In a very small outrunner motor, twelve magnets turn round a fixed stator. This part surrounds them, holds them in and closes their magnetic circuit.

- Magnets: 2.5 wide, 3.4 high, 0.07 g each, 13.54 across their outer faces, with about 1.2 T in the air gap.
- It is bonded on a cap with a 13.57 spigot, against a rim 14.8 across. The magnets' upper ends lie 0.8 below that rim.
- Wires leave the motor underneath; the highest lies 5.25 below the rim.
- Speed to 63,000 rpm.
- 8,000 a year, kept in dry use outdoors.

The magnetic circuit needs iron, so this is a ring of free-cutting mild steel, turned and bored from tube in one chucking so that inside and outside run true.

The bore is 13.6, which leaves a thin film of adhesive round the spigot and the magnets. The outside is 14.8, flush with the cap's rim, so the wall is 0.6. Half of each magnet's flux passes along that wall. Making the ring 4.8 high, taller than the magnets, spreads it: 1.2 x 1.25 x 3.4 / (0.6 x 4.8) = 1.8 T, about where mild steel starts to saturate. A thinner wall would leak. The height also leaves 0.45 above the wires.

At full speed the magnets press outward on the ring, so their bond isn't pulled. Their load and the ring's own come to about 30 MPa of hoop stress, which is small for steel. Chamfers of 0.1 ease it on to the cap.

The part in OpenSCAD (millimetres):

```openscad
// Rotor ring. z = 0 is its lower end; the cap's rim rests on its upper end, at z = 4.8.

$fn = 96;

MOTOR_D = 14.8;
RING_H = 4.8;
RING_BORE = 13.6;
LEAD_IN = 0.1;

module sleeve(outside, bore, height, edge) {
    rotate_extrude()
        polygon([
            [bore / 2 + edge, 0],
            [outside / 2 - edge, 0],
            [outside / 2, edge],
            [outside / 2, height - edge],
            [outside / 2 - edge, height],
            [bore / 2 + edge, height],
            [bore / 2, height - edge],
            [bore / 2, edge]
        ]);
}

sleeve(outside = MOTOR_D, bore = RING_BORE, height = RING_H, edge = LEAD_IN);
```
